- The bottom of an open box that carries a bag of sand and shot on a swing's seat.
- Datum: the middle of the box, x forward.
- Walls: four, 2 mm thick, their inner faces 81 mm apart in x and 128 mm in y. Each has a notch 30.2 mm long in the middle of its lower edge, cut to suit this part's thickness.
- Seat: flat acrylic, 4 mm thick, under the box. It ends at x = 20.5 mm, so the box overhangs it. M3 clearance holes are at x = −30.5 and 9.5 mm, y = ±45 mm, with nuts below.
- The cloth bag lies directly on this part and must not snag.
- Load: 1.65 kg, pressing with 24 N at the bottom of the arc.
- One a year, used indoors.

I cut this from ABS sheet, because solvent cement then bonds it to walls of the same plastic without any fasteners. The body is 81 by 128 mm and fits between the walls. A 30 mm tenon on each edge fills the wall's notch and ends flush outside, which squares the box up while the cement sets.

The screw heads decide the thickness. They must lie flush so that the bag cannot catch on them. A countersink 6.72 mm wide over a 3.4 mm hole goes about 1.7 mm deep, and 3 mm sheet leaves 1.3 mm under it. In 2 mm sheet only 0.3 mm would remain.

The four holes follow the seat's pattern. They are off centre because the front of the box overhangs the seat. They are countersunk by drill after the laser has cut the outline.

The model, in CadQuery:

```python
"""Box floor."""

import cadquery as cq

PLATE = 2
M3_CLEAR = 3.4
M3_SINK = 6.72  # ISO 10642
BOX_X = 56.5
BOX_L = 85
BOX_W = 132
BOX_FLOOR = 3
BOX_TENON = 30
BOX_BOLTS = [(x, y) for x in (26, 66) for y in (-45, 45)]


def make_box_floor():
    on_floor = (True, True, False)
    return (
        cq.Workplane("XY")
        .box(BOX_L - 2 * PLATE, BOX_W - 2 * PLATE, BOX_FLOOR, centered=on_floor)
        .union(cq.Workplane("XY").box(BOX_L, BOX_TENON, BOX_FLOOR, centered=on_floor))
        .union(cq.Workplane("XY").box(BOX_TENON, BOX_W, BOX_FLOOR, centered=on_floor))
        .faces(">Z")
        .workplane(origin=(0, 0, BOX_FLOOR))
        .pushPoints([(x - BOX_X, y) for x, y in BOX_BOLTS])
        .cskHole(M3_CLEAR, M3_SINK, 90)
    )


result = make_box_floor()
```
